This case closes the front of an oil-sealed vacuum pump, holds 0.37 l of oil at up to 90 °C and sheds the pumping unit's heat. Measured from the shaft axis at the joint (x forward, y across, z up), the unit inside is 84 mm across and 130 mm long, with hoods and their screw heads up to z 61; the joint's O-ring runs 104 x 135.5 mm, centred at z 15.75, and four M5 screws arrive from behind at y ±57, z -40.5 and 52. It also takes a filter arm 31 mm wide on an M14 x 1.5 hollow bolt (x 106, y -41, seat at z 83.5), M12 x 1.5 filler and drain plugs, two M6 feet at x 84, y ±47.5, z -61, and a 73 x 18 x 2 mm glass showing levels from z -23.5 to 27.5; inside pressure reaches 0.45 bar, and 3,000 are made a year.

Die-cast A380 gives fins, feet and bosses in one shot and conducts heat well. The room is 99 x 130.5 mm at its mouth and 131 mm deep, which leaves about 1 mm beyond the pumping unit and a 5 mm end wall.

Most cooling gaps are 12 mm wide and 9 mm deep. They run along the die's draw, so they need no slides, and leave about 4.5 mm of side wall.

Pressure pushes the case off with 0.045 N/mm² x 104 x 135.5 = 634 N, or 160 N a screw, which is little for M5.

The glass rests on a narrow land, and a milled channel leaves 0.5 mm round and under its rim for an elastic bed. Outlet and filler bosses are cored before tapping, which keeps thick metal away from the threads. The 0.8° draft raises the floor by 1.8 mm toward the drain, so the last oil needs tipping out.

The model, in CadQuery:

```python
"""Oil case. x runs forward from the joint, and z up from the ground, which lies 76 mm below the shaft axis."""

from math import atan2, degrees, hypot, radians, sqrt, tan
import cadquery as cq

UP = (0, 0, 1)
DOWN = (0, 0, -1)
FORE = (1, 0, 0)
AFT = (-1, 0, 0)
SIDES = (-1, 1)
PITCH = {5: 0.8, 6: 1, 12: 1.5, 14: 1.5}


def slope(length, angle):
    return length * tan(radians(angle))


HALF_W = 63
FOOT_H = 15
TOP_Z = 171
DRAFT, STOCK, CAST_R, BEVEL, CORNER = 1.5, 0.5, 0.8, 4.5, 2
GROOVE_W = 2.5
CASE_SCREWS = [(s * 57, z) for s in SIDES for z in (35.5, 128)]
FRONT_FEET = [(84, s * 47.5) for s in SIDES]
CASE_L, CASE_DRAFT, CASE_LOW, CASE_END = 136, 0.8, 22, 5
ROOM_W, ROOM_H, ROOM_Z = 99, 130.5, 91.75
FIN_PITCH, FIN_GAP, FIN_H = 15, 12, 9
CORNER_PINS = [((-STOCK, s * 54.5, 165.8), FORE, 6.4, 30) for s in SIDES]
WINDOW_AT, WINDOW_SIZE, GLASS_SIZE, GLASS_T, BED_T = (-29, 78), (19, 74), (18, 73), 2, 0.5
LEVEL_Y, LEVELS = -10, (52.5, 103.5)
DRAIN_AT, DRAIN_SINK, DRAIN_L = (40, 33), 3.5, 15
BOLT_AT, SEAT_Z, OUTLET_BOSS_H, FILL_AT, FILL_BOSS_H = (106, -41), 159.5, 14.5, (117, 40), 10
OUTLET_BOSS_W, FILL_BOSS_W = 20.5, 24
OUTLET_PINS, FILL_PINS = [(119.5, -45, 7.5), (120.5, -37, 7), (129, -43.5, 8.4)], [(127.5, 32.8, 6), (128.5, 44, 7.5)]
FILTER_AT = (88, -100, 151.5)
HEAD_W = 74
ARM_X = 6
ARM_Y = 73
ARM_SEAT = (FILTER_AT[0] + ARM_X - 0.5, FILTER_AT[0] + HEAD_W / 2 + 0.5, FILTER_AT[1] + ARM_Y + 1.5)
# at, way, d, depth, kind: flat or tap
CASE_HOLES = [*[((0, y, z), FORE, 5, 12.3, "tap") for y, z in CASE_SCREWS], *[((*p, FOOT_H), UP, 6, 9.5, "tap") for p in FRONT_FEET],
              ((CASE_L, *DRAIN_AT), AFT, 19, DRAIN_SINK, "flat"), ((CASE_L - DRAIN_SINK, *DRAIN_AT), AFT, 12, 15, "tap"),
              ((*BOLT_AT, SEAT_Z), DOWN, 14, OUTLET_BOSS_H + 3.5, "tap"),
              ((*FILL_AT, TOP_Z), DOWN, 22, TOP_Z - SEAT_Z, "flat"), ((*FILL_AT, SEAT_Z), DOWN, 12, FILL_BOSS_H + 3.5, "tap")]


def turned(at, way, points):
    """A solid of revolution about the axis that starts at a point and runs the given way."""
    solid = cq.Workplane("XZ").polyline(points).close().revolve(360, (0, 0, 0), (0, 1, 0)).val()
    return solid.moved(cq.Plane(origin=at, normal=way).location)


def peg(at, way, d, length, draft=DRAFT):
    """A drafted boss or core pin."""
    return turned(at, way, [(0, 0), (d / 2, 0), (d / 2 - slope(length, draft), length), (0, length)])


def group(solids):
    return cq.Workplane("XY").newObject(solids)


def bore(at, way, d, depth, kind):
    """The tool for a flat-bottomed hole, or for a tapped hole with its pilot."""
    if kind == "flat":
        return turned(at, way, [(0, 0), (d / 2, 0), (d / 2, depth), (0, depth)])
    pilot_r, pilot_depth = (d - PITCH[d]) / 2, depth + 2 * PITCH[d]
    return turned(at, way, [(0, 0), (d / 2, 0), (d / 2, depth), (pilot_r, depth), (pilot_r, pilot_depth), (0, pilot_depth + slope(pilot_r, 20))])


def across(x):
    """The plane across the case at x, seen with y to the right and z up."""
    return cq.Plane.named("YZ", (x, 0, 0))


def rounded(width, height, corner, points):
    return cq.Sketch().push(points).rect(width, height).reset().vertices().fillet(corner)


def slot(sketch, a, b, width):
    dx, dy = b[0] - a[0], b[1] - a[1]
    return sketch.push([((a[0] + b[0]) / 2, (a[1] + b[1]) / 2)]).slot(hypot(dx, dy), width, degrees(atan2(dy, dx)))


def drafted(plane, sketch, length, taper, floor_r=0):
    """Extrudes a sketch with drafted sides and, for cores, a rounded floor."""
    solids = []
    for face in sketch:
        base = face.outerWire()
        tip = base.offset2D(-slope(abs(length), taper), "intersection")[0].moved(cq.Location((0, 0, length)))
        solid = cq.Solid.makeLoft([base, tip])
        if floor_r:
            solid = solid.fillet(floor_r, solid.faces(">Z" if length > 0 else "<Z").Edges())
        solids.append(solid.moved(plane.location))
    return group(solids)


def outlet_cores():
    cores = []
    for at, d, high, pins in ((BOLT_AT, 12.4, OUTLET_BOSS_H, OUTLET_PINS), (FILL_AT, 10.4, FILL_BOSS_H, FILL_PINS)):
        deep = TOP_Z - SEAT_Z + high
        cores += [peg((*at, TOP_Z), DOWN, d, deep + 1, 1), *[peg((x, y, TOP_Z), DOWN, pin, deep - 3) for x, y, pin in pins]]
    return group(cores)


def case_casting():
    front, end, lean = across(-STOCK), across(CASE_L), slope(CASE_L, CASE_DRAFT)
    outline = cq.Sketch().polygon([
        (-HALF_W, CASE_LOW), (HALF_W, CASE_LOW), (HALF_W, TOP_Z - BEVEL), (HALF_W - BEVEL, TOP_Z),
        (BEVEL - HALF_W, TOP_Z), (-HALF_W, TOP_Z - BEVEL), (-HALF_W, CASE_LOW)])
    case = drafted(front, outline, CASE_L + STOCK, CASE_DRAFT)
    case = case.cut(
        cq.Workplane("XY").box(BEVEL * sqrt(2), 2 * HALF_W, BEVEL * sqrt(2))
        .rotate((0, 0, 0), (0, 1, 0), 45).translate((CASE_L, 0, TOP_Z - lean)))
    for s in SIDES:
        case = case.cut(
            cq.Workplane("XY").box(3, 3, TOP_Z, centered=(True, True, False))
            .rotate((0, 0, 0), (0, 0, 1), 45).translate((CASE_L, s * (HALF_W - lean), 0)))

    # gaps between the cooling fins
    side, top = HALF_W - lean, TOP_Z - lean
    gaps = (
        cq.Sketch()
        .push([(s * side, 88 + (i - 3.5) * FIN_PITCH) for s in SIDES for i in range(8)]).rect(2 * FIN_H, FIN_GAP)
        .push([(s * side, 156.4) for s in SIDES]).rect(2 * FIN_H, FIN_GAP + 1.8)
        .push([(i * FIN_PITCH, top) for i in range(-2, 3)]).rect(FIN_GAP, 2 * FIN_H)
        .push([(s * 44, top) for s in SIDES]).rect(10, 2 * FIN_H)
        .reset().vertices().fillet(2.2)
    )
    case = case.cut(drafted(end, gaps, 16 - CASE_L, CASE_DRAFT, CAST_R))

    # skids
    for s in SIDES:
        skid = cq.Sketch().polygon([(1, s * 38.5), (93, s * 38.5), (93, s * 56.5), (1, s * (HALF_W - 0.2)), (1, s * 38.5)])
        case = case.union(drafted(cq.Plane.named("XY", (0, 0, CASE_LOW + 2)), skid, FOOT_H - CASE_LOW - 2, DRAFT))
    case = case.union(group([peg((CASE_L, *DRAIN_AT), AFT, 22, 24, 0)]))
    pockets = cq.Sketch()
    for s in SIDES:
        pockets = slot(pockets, (11, s * 51), (73, s * 48.3), 13)
        pockets = slot(pockets, (89.3, s * 52), (88.3, s * 53), 4)
    case = case.cut(drafted(cq.Plane.named("XY", (0, 0, FOOT_H)), pockets, 8.3, 3, CAST_R))
    case = case.cut(group([peg((*p, FOOT_H), UP, 4.6, 10, 3) for p in FRONT_FEET]))

    room = rounded(ROOM_W, ROOM_H, 7, [(0, ROOM_Z)])
    case = case.cut(drafted(front, room, CASE_L - CASE_END + STOCK, CASE_DRAFT, CAST_R))

    # the flange is cored out beyond its seal
    flange = slot(cq.Sketch(), (-50, 165), (50, 165), 5.4)
    for s in SIDES:
        for a, b in (((57.3, 157), (50, 165)), ((57.3, 137.5), (57.3, 157)), ((57.3, 45), (57.3, 118.5)), ((57.3, 27), (57.3, 27.5))):
            flange = slot(flange, (s * a[0], a[1]), (s * b[0], b[1]), 5.4).clean()
    case = case.cut(drafted(front, flange, 13, 3))
    case = case.cut(group([peg(*pin) for pin in CORNER_PINS]))
    case = case.cut(group([peg((-STOCK, *p), FORE, 4, 12, 3) for p in CASE_SCREWS]))

    drain = slot(cq.Sketch(), DRAIN_AT, (DRAIN_AT[0] + 2, DRAIN_AT[1] + 2), 19)
    case = case.union(drafted(across(CASE_L - 2), drain, 2 - DRAIN_L, DRAFT))
    case = case.cut(group([peg((CASE_L, *DRAIN_AT), AFT, 10.4, DRAIN_L)]))

    # cored bosses for the outlet's and the filler's threads
    for (x, y), wide, high in ((BOLT_AT, OUTLET_BOSS_W, OUTLET_BOSS_H), (FILL_AT, FILL_BOSS_W, FILL_BOSS_H)):
        boss = rounded(wide, high - 1, 2, [(y, SEAT_Z - high + (high - 1) / 2)])
        case = case.union(drafted(across(CASE_L - 2), boss, x - 10.5 - CASE_L + 2, CASE_DRAFT))
    case = case.cut(outlet_cores())

    # panels for the labels
    case = case.cut(cq.Workplane(end).placeSketch(rounded(78, 30, 1, [(0.5, 134)])).extrude(-0.5))
    case = case.cut(cq.Workplane(end).placeSketch(rounded(54, WINDOW_SIZE[1] - 2, 1, [(12.5, WINDOW_AT[1])])).extrude(-0.5))
    case = case.cut(cq.Workplane(end).placeSketch(rounded(*GLASS_SIZE, CORNER, [WINDOW_AT])).extrude(-GLASS_T))
    # marks of the lowest and the highest oil level
    case = case.cut(cq.Workplane(end).pushPoints([(LEVEL_Y, z) for z in LEVELS]).rect(6, 1).extrude(-0.9))
    window = cq.Sketch().push([WINDOW_AT]).slot(68 - 13.5, 13.5, 90)
    return case.cut(drafted(end, window, -CASE_END, 3))


# the sealing face is machined flat
case = case_casting().cut(cq.Workplane("YZ").rect(400, 400).extrude(-1))

# seat of the filter's arm
arm_w = ARM_SEAT[1] - ARM_SEAT[0]
arm_seat = rounded(arm_w, 45, 2.5, [(ARM_SEAT[0] + arm_w / 2, ARM_SEAT[2] - 45 / 2)])
case = case.cut(cq.Workplane("XY", origin=(0, 0, SEAT_Z)).placeSketch(arm_seat).extrude(15))

# bare channel in which the glass is bedded in elastic, oil-proof fluorosilicone
channel = (
    rounded(*WINDOW_SIZE, GROOVE_W, [WINDOW_AT])
    .reset().push([WINDOW_AT]).rect(*[side - 2 * GROOVE_W for side in WINDOW_SIZE], mode="s")
)
case = case.cut(cq.Workplane(across(CASE_L)).placeSketch(channel).extrude(-GLASS_T - BED_T))

for hole in CASE_HOLES:
    case = case.cut(group([bore(*hole)]))

result = case
```
